The pump's casing is a drawn steel cup, held to the motor by four M8 x 75 cap screws. We need the piece that takes their heads and presses on the cup's closed end. Measure from that end face, on the pump axis. The cup is 126 mm across with an 8 mm corner radius. A 40 mm inlet port stands out 36 mm on the axis, and a 28 mm filling boss 6 mm, centred 37.5 mm above it; both are already welded on. The screws lie on a 100 mm square, and their tapped lugs start 64 mm behind the face. Each is tightened to 10 kN, and the 24 bar proof test pulls 7.4 kN on each. The floor is 75 mm below the axis, and the outlet port's foot starts 11.5 mm behind the face. Expect damp cupboards and 20,000 a year.

Four corner bolts pulling on a round cup bend whatever joins them, so I chose ductile iron, which gives before it cracks. It is sand cast, then machined on its seats, and painted against the damp.

A recess 10 mm deep and 126.3 mm wide follows the cup's rounded corner, so the clamp goes into the cup's wall instead of bending its flat end. One keyhole opening passes over port and boss with at least 1.5 mm all round. Ahead of the cup's face the iron is some 9 to 13 mm thick.

The outline is a bulged square, 141 mm across, because the bolts need the corners. It stays 4.5 mm off the floor, and its back ends 1.5 mm short of the outlet's foot. Counterbores of 14.5 mm seat the heads 1 mm behind the cup's face, which leaves 1 + 75 - 64 = 12 mm of screw in each lug. The sides have 1.5 degrees of draft both ways from the parting line.

The model, in FreeCAD:

```python
"""Clamping flange. From the cup's end face, z runs along the pump axis toward the motor; y points up."""

import math

import FreeCAD as App
import Part
from FreeCAD import Vector

PORT_D = 40
PLUG_R = 37.5
BOSS_D = 28
SLEEVE_R = 63
SLEEVE_CORNER = 8
STAY = 100
STAY_SEAT = 1
STAY_HOLE = 8.6
STAY_SINK = 14.5
BELL_PLAY = 0.15
CLAMP_HALF, CLAMP_CORNER, CLAMP_FRONT, CLAMP_PARTING, CLAMP_BACK, CLAMP_DOME = 70.5, 61, -13.5, 2, 10, 480
CLAMP_BEVEL, SINK_BREAK = 1, 0.4  # edge breaks: cast round the faced back, milled round the counterbores


def square(pitch):
    return [(x * pitch / 2, y * pitch / 2) for x, y in ((1, 1), (-1, 1), (-1, -1), (1, -1))]


def short_arc(start, centre, end):
    """The shorter arc about centre from start to end."""
    towards = (start - centre) + (end - centre)
    middle = centre + towards.normalize() * (start - centre).Length
    return Part.Arc(start, middle, end).toShape()


def keyhole(z, grow=0):
    """The outline of the keyhole at height z, offset outwards by grow."""
    port = PORT_D / 2 + 1.5 + grow
    boss = BOSS_D / 2 + 1.5 + grow
    half = 22 / 2 + grow
    radius = 3 - grow

    # centres of the roundings between the neck and the two circles
    x = half + radius
    low = math.sqrt((port + radius) ** 2 - x ** 2)
    high = PLUG_R - math.sqrt((boss + radius) ** 2 - x ** 2)
    port_x, port_y = x * port / (port + radius), low * port / (port + radius)
    boss_x = x * boss / (boss + radius)
    boss_y = PLUG_R + (high - PLUG_R) * boss / (boss + radius)

    return Part.Wire([
        Part.Arc(Vector(-port_x, port_y, z), Vector(0, -port, z), Vector(port_x, port_y, z)).toShape(),
        short_arc(Vector(port_x, port_y, z), Vector(x, low, z), Vector(half, low, z)),
        Part.makeLine(Vector(half, low, z), Vector(half, high, z)),
        short_arc(Vector(half, high, z), Vector(x, high, z), Vector(boss_x, boss_y, z)),
        Part.Arc(Vector(boss_x, boss_y, z), Vector(0, PLUG_R + boss, z), Vector(-boss_x, boss_y, z)).toShape(),
        short_arc(Vector(-boss_x, boss_y, z), Vector(-x, high, z), Vector(-half, high, z)),
        Part.makeLine(Vector(-half, high, z), Vector(-half, low, z)),
        short_arc(Vector(-half, low, z), Vector(-x, low, z), Vector(-port_x, port_y, z)),
    ])


def clamp_plan(z, inset=0):
    """The outline of the clamp at height z, offset inwards by inset."""
    bulge = CLAMP_HALF - CLAMP_CORNER
    side_r = (CLAMP_CORNER ** 2 + bulge ** 2) / (2 * bulge)
    back = side_r - CLAMP_HALF  # the side's centre lies this far beyond the axis
    reach = side_r - 21
    c = (math.sqrt(2 * reach ** 2 - back ** 2) - back) / 2  # the corner's centre is (c, c)
    x = (c + back) / reach * (side_r - inset) - back
    y = c / reach * (side_r - inset)
    m = c + (21 - inset) / math.sqrt(2)

    side = [Vector(x, -y, z), Vector(CLAMP_HALF - inset, 0, z), Vector(x, y, z)]
    corner = [Vector(x, y, z), Vector(m, m, z), Vector(y, x, z)]
    edges = []
    for a in (0, 90, 180, 270):
        turn = App.Rotation(Vector(0, 0, 1), a)
        for points in (side, corner):
            edges.append(Part.Arc(*[turn.multVec(p) for p in points]).toShape())
    return Part.Wire(edges)


def clamping_flange_casting():
    draft = math.tan(math.radians(1.5))
    bottom = CLAMP_FRONT - 1
    upper = Part.makeLoft([clamp_plan(CLAMP_PARTING),
                           clamp_plan(CLAMP_BACK, (CLAMP_BACK - CLAMP_PARTING) * draft)], True, True)
    lower = Part.makeLoft([clamp_plan(CLAMP_PARTING),
                           clamp_plan(bottom, (CLAMP_PARTING - bottom) * draft)], True, True)
    body = upper.fuse(lower).removeSplitter()

    # the sphere lies on its side, to keep its pole off the dome
    ball = Part.makeSphere(CLAMP_DOME)
    ball.Placement = App.Placement(Vector(0, 0, CLAMP_FRONT + CLAMP_DOME), App.Rotation(Vector(1, 0, 0), 90))
    body = body.common(ball)

    dome = [f for f in body.Faces if isinstance(f.Surface, Part.Sphere)][0]
    body = body.makeFillet(2, dome.Edges)
    rim = [e for e in body.Edges if e.CenterOfMass.z > CLAMP_BACK - 0.001]
    body = body.makeChamfer(CLAMP_BEVEL, rim)

    port = Part.makeLoft([keyhole(3), keyhole(bottom, (3 - bottom) * math.tan(math.radians(2)))], True, True)
    return body.cut(port)


def clamp_seat():
    r = SLEEVE_R + BELL_PLAY
    corner = SLEEVE_CORNER + BELL_PLAY
    outline = Part.makePolygon([
        Vector(r - corner, 0, 0),
        Vector(0, 0, 0),
        Vector(0, 0, CLAMP_BACK),
        Vector(SLEEVE_R + 0.6, 0, CLAMP_BACK),
        Vector(r, 0, CLAMP_BACK - 1),
        Vector(r, 0, corner),
    ])
    rounding = short_arc(Vector(r, 0, corner), Vector(r - corner, 0, corner), Vector(r - corner, 0, 0))
    section = Part.Face(Part.Wire(outline.Edges + [rounding]))
    return section.revolve(Vector(0, 0, 0), Vector(0, 0, 1), 360)


part = clamping_flange_casting()
part = part.cut(clamp_seat())  # cups the sleeve's corner, so that the clamp goes into its wall
for x, y in square(STAY):
    part = part.cut(Part.makeCylinder(STAY_HOLE / 2, CLAMP_BACK - CLAMP_FRONT + 1, Vector(x, y, CLAMP_FRONT)))
    part = part.cut(Part.makeCylinder(STAY_SINK / 2, 15, Vector(x, y, STAY_SEAT - 15)))

# the counterbores' mouths are the only closed edges on the dome
dome = [f for f in part.Faces if isinstance(f.Surface, Part.Sphere)][0]
mouths = [e for e in dome.Edges if len(e.Vertexes) == 1]
part = part.makeChamfer(SINK_BREAK, mouths)

result = part
Part.show(result)
```
